- This is the middle body of a fanless servo motor. It grips the stator and sheds much of 95 W into air at up to 40 °C.
- Datum: front face. The end castings' joint faces are 135 mm apart.
- Stator: steel, 76.1 mm outside, 100 mm long, starting 18 mm behind the datum; inserted from the rear.
- Stator key 2 × 2 × 40 mm, half in the stack, along its rear 40 mm. It takes 14 N m when the grip weakens with heat.
- Front casting: spigot 74.96 × 3 mm. Rear casting: spigot 75.96 × 3 mm. Both carry bearings and must be concentric.
- Each casting has an O-ring between 80 and 85.4 mm diameter, and four M5 screws on a 98 mm circle that reach in about 11 mm.
- Room: 105 mm square.
- Yearly need: 1,000.

A constant section with thin fins suits an extrusion in 6063-T6, sawn to length. Each side has six fins, 1.8 mm thick, whose tips end in a 92 mm square. They nearly double the surface of the 91.5 mm tube. Four ribs, 10 mm wide, leave 2.5 mm beside each M5 thread.

The stator seat is bored to 76 mm, so the stack is 0.1 mm tight. Heated by 150 K, the bore opens by about 0.26 mm and the stack drops in. It stops on the step to the 75 mm front bore. Both bores are cut in one chucking, which keeps the two bearings in line with the stator.

The keyway is extruded along the whole length, which saves broaching. It ends 39.2 mm from the axis, inside the O-rings, and so opens no leak.

The part in build123d (millimetres):

```python
"""Finned housing."""

import math
from build123d import *

FRAME = 92
CORNER_D = 110
TIE_CIRCLE = 98
TIE_D = 5
LEAD_IN = 0.5
ROOT_R = 0.4  # turned inside corners
RELIEF_L, RELIEF_DEPTH = 2, 0.3  # undercut before a shoulder, after DIN 509 E
HOUSING_L, TUBE_D = 135, 91.5
FIN_T, FIN_PLACES = 1.8, (12, 20, 28)
FIN_TIP_R, FIN_ROOT_R = 0.8, 0.7
RIB_W, RIB_ROOT_R = 10, 1.5
STATOR_SEAT_D, FRONT_SEAT_D, STATOR_STOP = 76, 75, 18
TIE_THREAD_L, TIE_DRILL_L = 15, 19
STATOR_KEY = 2
STATOR_KEY_ANGLE = 315
STATOR_KEY_PLAY = 0.2


def polar(radius, angle):
    return radius * math.cos(math.radians(angle)), radius * math.sin(math.radians(angle))


def outline(points, plane=Plane.XY):
    """A face through (u, v) corners; a third number rounds that corner."""
    with BuildSketch(plane) as face:
        Polygon(*[p[:2] for p in points], align=None)
        for u, v, radius in (p for p in points if len(p) == 3):
            fillet(face.vertices().sort_by_distance((u, v, 0))[0], radius)
    return face.sketch


def half_section(points):
    """The (radius, z) section of a round piece."""
    return outline(points, Plane.XZ)


def relief(radius, shoulder, way, outward=-1):
    """Corners of the undercut at a shoulder; way points from the shoulder along the seat."""
    floor = radius + outward * RELIEF_DEPTH
    return [(radius, shoulder + way * RELIEF_L), (floor, shoulder + way * (RELIEF_L - 1.1)), (floor, shoulder, ROOT_R)]


HOUSING_BORE = [(STATOR_SEAT_D / 2 + 2 * LEAD_IN, -HOUSING_L), (STATOR_SEAT_D / 2, -HOUSING_L + 2 * LEAD_IN),
                *relief(STATOR_SEAT_D / 2, -STATOR_STOP, -1, 1), (FRONT_SEAT_D / 2, -STATOR_STOP),
                (FRONT_SEAT_D / 2, -LEAD_IN), (FRONT_SEAT_D / 2 + LEAD_IN, 0)]
TIE_PLACES = [polar(TIE_CIRCLE / 2, 45 + 90 * k) for k in range(4)]
TAP_DRILL = {2.5: 2.05, 3: 2.5, 4: 3.3, 5: 4.2}


def tapped_hole(size, thread_l, drill_l):
    """A blind tapped hole with its drill point, from z = 0 downward."""
    core = TAP_DRILL[size] / 2
    with BuildPart() as hole:
        revolve(half_section([(0, 0), (size / 2, 0), (size / 2, -thread_l), (core, -thread_l), (core, -drill_l),
                              (0, -drill_l - core * math.tan(math.radians(20)))]))
    return hole.part


def rear_face(z):
    """Places on a face that looks away from the shaft end."""
    return lambda x, y: Location((x, y, z), (180, 0, 0))


def extrusion():
    """The outside of the profile: a tube with six fins a side and a rib in each corner."""
    with BuildPart() as profile:
        with BuildSketch():
            Rectangle(CORNER_D, RIB_W, rotation=45)
            Rectangle(CORNER_D, RIB_W, rotation=-45)
            Circle(CORNER_D / 2, mode=Mode.INTERSECT)
            Circle(TUBE_D / 2)
            with PolarLocations(FRAME / 2, 4):
                with Locations(*[(0, side * place) for place in FIN_PLACES for side in (1, -1)]):
                    Rectangle(FRAME / 8, FIN_T, align=(Align.MAX, Align.CENTER))
        extrude(amount=-HOUSING_L)

        def kind(edge):
            across, up = sorted((abs(edge.center().X), abs(edge.center().Y)))
            if up > FRAME / 2 - 0.01 or math.hypot(across, up) > CORNER_D / 2 - 0.01:
                return "tip"
            return "rib root" if across > FIN_PLACES[-1] else "fin root" if across > FIN_PLACES[0] - FIN_T else "band"

        edges = profile.edges().filter_by(Axis.Z)
        corners = {name: [e.center() for e in edges if kind(e) == name] for name in ("tip", "fin root", "rib root")}
        for name, radius in (("tip", FIN_TIP_R), ("fin root", FIN_ROOT_R), ("rib root", RIB_ROOT_R)):
            fillet(profile.edges().filter_by(Axis.Z).filter_by(lambda e: any((e.center() - c).length < 0.01 for c in corners[name])), radius)
    return profile.part


def key_seat(play):
    """The stator key's section with that play all round; it lies along x, half in the stack and half in the housing."""
    half, middle = STATOR_KEY / 2 + play, STATOR_SEAT_D / 2
    return [(middle - half, -half), (middle + half, -half), (middle + half, half), (middle - half, half)]


with BuildPart() as housing:
    add(extrusion())
    revolve(half_section([(0, -HOUSING_L), *HOUSING_BORE, (0, 0)]), mode=Mode.SUBTRACT)
    extrude(Rot(0, 0, STATOR_KEY_ANGLE) * outline(key_seat(STATOR_KEY_PLAY)), HOUSING_L, dir=(0, 0, -1), mode=Mode.SUBTRACT)
    with Locations(*TIE_PLACES, *[rear_face(-HOUSING_L)(*p) for p in TIE_PLACES]):
        add(tapped_hole(TIE_D, TIE_THREAD_L, TIE_DRILL_L), mode=Mode.SUBTRACT)

result = housing.part
```
